A sliding heater rides on two parallel rails, with one of these bars over each rail to tie its ball blocks to the heater. Datum: the heater's middle, along the rail.

- Ball blocks, 48 wide, at -227 and +223: M6 threads at 35 x 35, 13 deep.
- A cross bar 40 wide at +270, level with the blocks' tops: M6 threads 16 each side of the rail's axis, 10 deep.
- The heater's flat 2 mm floor lies on top, with M6 clearance holes at ±270 on the axis.
- A sprung friction shoe, 13.85 across, slides up and down at -122; its spring pushes against the floor.
- Rubber buffers 10 across strike the left end at -290, 6 above the blocks' tops.

Each bar carries 250 N and half of a 300 N knock along the rail. 120 a year.

The heater's floor must lie flat, so every screw from above has to sink. I counterbore ten 6.6 holes, 11 across and 6.5 deep, for M6 socket heads. In a 12 mm bar that leaves 5.5 mm under the heads. The same thickness gives the buffers a full face to strike.

The bar is 50 wide, to cover the blocks, and 580 long. It runs from the buffers' face to the far edge of the cross bar. Two M6 threads at ±270 take the heater's screws. A plain 14 mm hole guides the friction shoe, and the floor closes it.

If all 250 N hung midway between the blocks, the bending moment would be 250 x 450 / 4 = 28 N·m, or 23 MPa. Aluminium 6061 is ample and keeps the moving mass down. Flat bar already has the section, so the shop only saws, drills and taps it.

The part in CadQuery (millimetres):

```python
"""Carriage bar. x runs along the rail, with the heater's middle at x = -98."""

import cadquery as cq

CLEAR = {3: 3.4, 4: 4.5, 5: 5.5, 6: 6.6, 8: 9}
BLOCK_HOLES = 35
BAR_W, BAR_T = 50, 12
# places are along x
ENDS = (-388, 192)
BLOCKS = (-325, 125)
YOKE = 172
DRAG = -220
YOKE_SCREW = 16
DRAG_D = 14
FURNACE_X = -98
FURNACE_LENGTH = 590


def grid(dx, dy, x=0, y=0):
    """The four corners of a rectangular hole pattern."""
    return [(x + i * dx / 2, y + j * dy / 2) for i in (-1, 1) for j in (-1, 1)]


BAR_COUNTERBORE = (11, 6.5)

# The screws of the ball blocks, then the two of the cross bar.
bar_seats = [place for x in BLOCKS for place in grid(BLOCK_HOLES, BLOCK_HOLES, x)] + [(YOKE, y) for y in (-YOKE_SCREW, YOKE_SCREW)]
bar_threads = [(FURNACE_X + i * (FURNACE_LENGTH - 50) / 2, 0) for i in (-1, 1)]

bar = (
    cq.Workplane("XY")
    .box(ENDS[1] - ENDS[0], BAR_W, BAR_T, centered=(False, True, False))
    .translate((ENDS[0], 0, 0))
    .faces(">Z").workplane(origin=(0, 0, 0))
    .pushPoints(bar_seats)
    .cboreHole(CLEAR[6], *BAR_COUNTERBORE)
    .faces(">Z").workplane(origin=(0, 0, 0))
    .pushPoints(bar_threads)
    .hole(6)
    .faces(">Z").workplane(origin=(0, 0, 0))
    .pushPoints([(DRAG, 0)])
    .hole(DRAG_D)
)

result = bar
```
